This pan closes a welding robot's waist gearbox from below and turns with the frame. Heights are above the floor; x runs from the waist axis along the gear train.

- Frame joint at 175: M10 screws at (−128.3, −13.5), (−122.7, −39.9), (−111.7, −64.5), (142, ±82), (200, ±66), (288, 0); 8 mm dowels at (100, ±95).
- Waist bearing ring Ø210 × 25, top flush with the joint, on twelve M8 screws on Ø187, first at 15°, whose tips reach 136.4. A Ø160 × 12 seal lies below it.
- Two shaft bearings Ø35 × 11.75, each on a 0.5 mm shim, at x = 127 and 184.5, backs at 163, loaded to 3.6 kN.
- The fixed base rises to 122, and to 126 within radius 76.
- A fixed Ø20 stop pin, radius 180, top at 152, stands at 192° from x at zero. Meet it just past ±170°.
- In the rim: an M4 hole for a position switch's cam at 220° from x, height 165, and a dimple at 180°, height 140, that stands in line with the base's at zero.

Oil must stay in, and drain through an M12 × 1.5 plug. We build 1,000 a year.

The pan is an oil-tight housing with accurate bearing centres, so I sand-cast it in iron. The joint face is cut first, then all seats in one set-up, and the bearing seats are jig-ground.

The round part reaches down to 130, 8 mm above the base, and leaves a 5 mm lip under the seal. The lobe under the gear train is only 19 mm deep. Its shaft seats are 12.5 mm deep, which takes bearing and shim and leaves 6.5 mm of floor.

The M8 holes end just above 130. A boss under each, down to 126, keeps about 4 mm of iron below the hole, so oil cannot leak along the thread. The bosses still clear the base by 4 mm.

A lug at 12° from x reaches down to 137. It overlaps the stop pin by 15 mm and meets it at about 172°. The drain is tapped through the lobe at x = 224.5 and spot-faced below.

The part in CadQuery (millimetres):

```python
"""Waist pan."""

from math import acos, atan2, cos, hypot, pi, radians, sin, tan
import cadquery as cq

LEAD_IN = 0.5  # chamfer at the mouths of seats and dowel holes
SPOT_FACE = 1.5  # into the cast skin, under a head
RING_SLIP = 0.005
DOWEL_FIT = 0.02  # a dowel's two holes are reamed so much under and over
SHIM = 0.5
DRILL_POINT, JIG_POINT = 140, 118
COARSE = {3: 0.5, 4: 0.7, 5: 0.8, 6: 1, 8: 1.25, 10: 1.5, 12: 1.75, 16: 2}
CENTRE = [(0, 0)]


def polar(r, angle, about=(0, 0)):
    return about[0] + r * cos(radians(angle)), about[1] + r * sin(radians(angle))


def bolt_circle(d, count, first=0, about=(0, 0)):
    return [polar(d / 2, first + 360 * k / count, about) for k in range(count)]


def paired(*spots):
    return [(u, side * v) for u, v in spots for side in ((-1, 1) if v else (1,))]


def sliding_seat(bearing):
    """An H6 seat."""
    return bearing[1] + RING_SLIP


def centres(a, b):
    return a[0] * (a[1] + b[1]) / 2


# module, count, start, end
OUTPUT_TEETH, SECOND_PINION = (2, 110, -15, 9), (2, 17, -16, 10)
SECOND_TEETH, FIRST_PINION = (1.25, 75, -33, -17), (1.25, 17, -34, -15)
FIRST_TEETH, MOTOR_PINION = (0.8, 83, -15, -1), (0.8, 17, -56, -32)
SECOND_AT = centres(OUTPUT_TEETH, SECOND_PINION)
FIRST_AT = SECOND_AT + centres(SECOND_TEETH, FIRST_PINION)
MOTOR_AT = FIRST_AT + centres(FIRST_TEETH, MOTOR_PINION)
SHAFT_SPOTS, MOTOR_SPOT = [(SECOND_AT, 0), (FIRST_AT, 0)], [(MOTOR_AT, 0)]
TRAIN_BEARING = (15, 35, 11.75)
TRAIN_HIGH = 23
TRAIN_SEAT = sliding_seat(TRAIN_BEARING)
GEAR_FOOT = -17
GEAR_BORE = 90
WAIST_SWING = -12  # degrees, at zero, from the line through stop pin and waist axis to the gear train
STOP_RADIUS = 180
WAIST_BEARING = (GEAR_BORE, 210, 25)
WAIST_SEAL = (130, 160, 12)
PAN_FOOT = 130
PAN_LOBE = 156
PAN_TOP = 175
RING_FOOT = PAN_TOP - WAIST_BEARING[2]
RING_BOLTS = bolt_circle(187, 12, 15)
RING_BOSS = 4  # under the pan: it keeps each of these threads blind, below the oil
WAIST_MIDDLE = PAN_TOP - GEAR_FOOT + OUTPUT_TEETH[2] + OUTPUT_TEETH[3]  # the train lies upside down about this height
WAIST_OUTLINE = [(0, 0, 143), (MOTOR_AT, 0, 76)]
FRONT_BOLTS = [polar(-129, angle) for angle in (6, 18, 30)]  # their heads, up on the frame, stand clear of the arm's moving linkage
PAN_BOLTS, PAN_DOWELS = FRONT_BOLTS + paired((142, 82), (200, 66), (288, 0)), paired((100, 95))
PAN_DRAIN_SINK = 19
RIM_TURN = 40  # for the cam of a position switch; a screw keeps it clean


def spun(profile):
    """The solid that a profile of (radius, height) sweeps about the z axis."""
    return cq.Workplane("XZ").polyline(profile).close().revolve(360, (0, 0, 0), (0, 1, 0))


def seat(d, depth):
    r = d / 2
    return spun([(0, 0), (r + LEAD_IN, 0), (r, -LEAD_IN), (r, -depth), (0, -depth)])


def drilled(d, deep):
    """The end of a profile: a drilled hole with its point."""
    return [(d / 2, -deep), (0, -deep - d / 2 / tan(radians(DRILL_POINT / 2)))]


def tap(d, depth, pitch=None):
    pitch = pitch or COARSE[d]
    pilot = round(d - pitch + 0.01, 1)
    return spun([(0, 0), (d / 2, 0), (d / 2, -depth), (pilot / 2, -depth)] + drilled(pilot, depth + 2 * pitch))


def ream(d, depth):
    r, pilot = d / 2, round(d - 0.2, 1)
    return spun([(0, 0), (r + LEAD_IN, 0), (r, -LEAD_IN), (r, -depth), (pilot / 2, -depth)] + drilled(pilot, depth + 1))


def dimple(d, depth):
    r = d / 2
    return spun([(0, 0), (r, 0), (r, -depth), (0, -depth - r / tan(radians(JIG_POINT / 2)))])


def placed(tool, level, spots):
    """The tool at each spot, pointing down from the level."""
    return cq.Compound.makeCompound([tool.val().moved(cq.Location((x, y, level))) for x, y in spots])


def hull(plane, a, b):
    """The outline of a band round two circles (x, y, radius)."""
    along = atan2(b[1] - a[1], b[0] - a[0])
    spread = acos((a[2] - b[2]) / hypot(b[0] - a[0], b[1] - a[1]))
    rim = lambda c, t: (c[0] + c[2] * cos(t), c[1] + c[2] * sin(t))
    return (
        plane.moveTo(*rim(a, along + spread))
        .threePointArc(rim(a, along + pi), rim(a, along - spread))
        .lineTo(*rim(b, along - spread))
        .threePointArc(rim(b, along), rim(b, along + spread))
        .close()
    )


def hollow(body, edge):
    """Whether two faces of the body meet in a hollow corner at the edge."""
    faces = edge.ancestors(body, "Face").Faces()
    if len(faces) != 2:
        return False
    middle = edge.positionAt(0.5)
    one, other = [face.normalAt(middle) for face in faces]
    return one.cross(other).Length > 0.25 and body.isInside(middle + (one - other) * 0.01)


def waist_pan_room():
    top = cq.Workplane("XY", origin=(0, 0, PAN_TOP))
    bearing_room = top.circle(WAIST_BEARING[1] / 2 - 2).extrude(2 - WAIST_BEARING[2], taper=3)
    seal_room = top.circle(WAIST_SEAL[1] / 2 - 2).extrude(PAN_FOOT - PAN_TOP, taper=3)
    return bearing_room.union(seal_room)


def waist_pan_casting():
    top = cq.Workplane("XY", origin=(0, 0, PAN_TOP))
    lobe = hull(top, *WAIST_OUTLINE).extrude(PAN_LOBE - PAN_TOP, taper=3).faces("<Z").edges().fillet(3)
    drum = top.circle(138).extrude(PAN_FOOT - PAN_TOP, taper=3).faces("<Z").edges().fillet(5)
    # the corner between drum and lobe
    corner = cq.selectors.BoxSelector((-138, -138, PAN_LOBE - 0.1), (138, 138, PAN_LOBE + 0.1), boundingbox=True)
    pan = lobe.union(drum).edges(corner).fillet(6)

    # meets the stop pin just past the range
    stop = (
        hull(top, (*polar(120, -WAIST_SWING), 19), (*polar(STOP_RADIUS, -WAIST_SWING), 17))
        .extrude(PAN_FOOT + 7 - PAN_TOP, taper=3)
        .faces("<Z").edges().fillet(3)
    )
    pan = pan.union(stop)
    body = pan.solids().val()
    pan = pan.edges().filter(lambda e: e.Center().x > 100 and hollow(body, e)).fillet(6)

    bosses = (
        cq.Workplane("XY", origin=(0, 0, RING_FOOT))
        .pushPoints(RING_BOLTS)
        .circle(17)
        .extrude(PAN_FOOT - RING_BOSS - RING_FOOT, taper=20)
        .faces("<Z").edges().fillet(2)
    )
    # the feet of the bosses
    feet = cq.selectors.BoxSelector((-110, -110, PAN_FOOT - 0.1), (110, 110, PAN_FOOT + 0.1), boundingbox=True)
    pan = pan.union(bosses).edges(feet).fillet(3)
    return pan.cut(waist_pan_room())


pan = (
    waist_pan_casting()
    .cut(placed(seat(WAIST_BEARING[1], WAIST_BEARING[2]), PAN_TOP, CENTRE))
    .cut(placed(seat(WAIST_SEAL[1], 15), RING_FOOT, CENTRE))
    .cut(placed(seat(TRAIN_SEAT, PAN_TOP - WAIST_MIDDLE + TRAIN_HIGH + SHIM), PAN_TOP, SHAFT_SPOTS))
    .cut(placed(tap(8, 16), RING_FOOT, RING_BOLTS))
    .cut(placed(tap(12, 23, 1.5), PAN_TOP, MOTOR_SPOT))  # oil drain
    .cut(placed(tap(10, 23), PAN_TOP, PAN_BOLTS))
    .cut(placed(ream(8 - DOWEL_FIT, 10), PAN_TOP, PAN_DOWELS))
)

# spot face of the oil drain
pan = pan.cut(cq.Workplane("XY", origin=(MOTOR_AT, 0, PAN_LOBE)).circle(PAN_DRAIN_SINK / 2).extrude(SPOT_FACE))

# one of two dimples that stand in line when their axis is at zero
pan_mark = dimple(3, 1.5).rotate((0, 0, 0), (0, 1, 0), -90).translate((-137, 0, PAN_FOOT + 10))
rim_tap = (
    tap(4, 10)
    .rotate((0, 0, 0), (0, 1, 0), -90)
    .translate((-143, 0, PAN_TOP - 10))
    .rotate((0, 0, 0), (0, 0, 1), RIM_TURN)
)

result = pan.cut(pan_mark).cut(rim_tap)
```
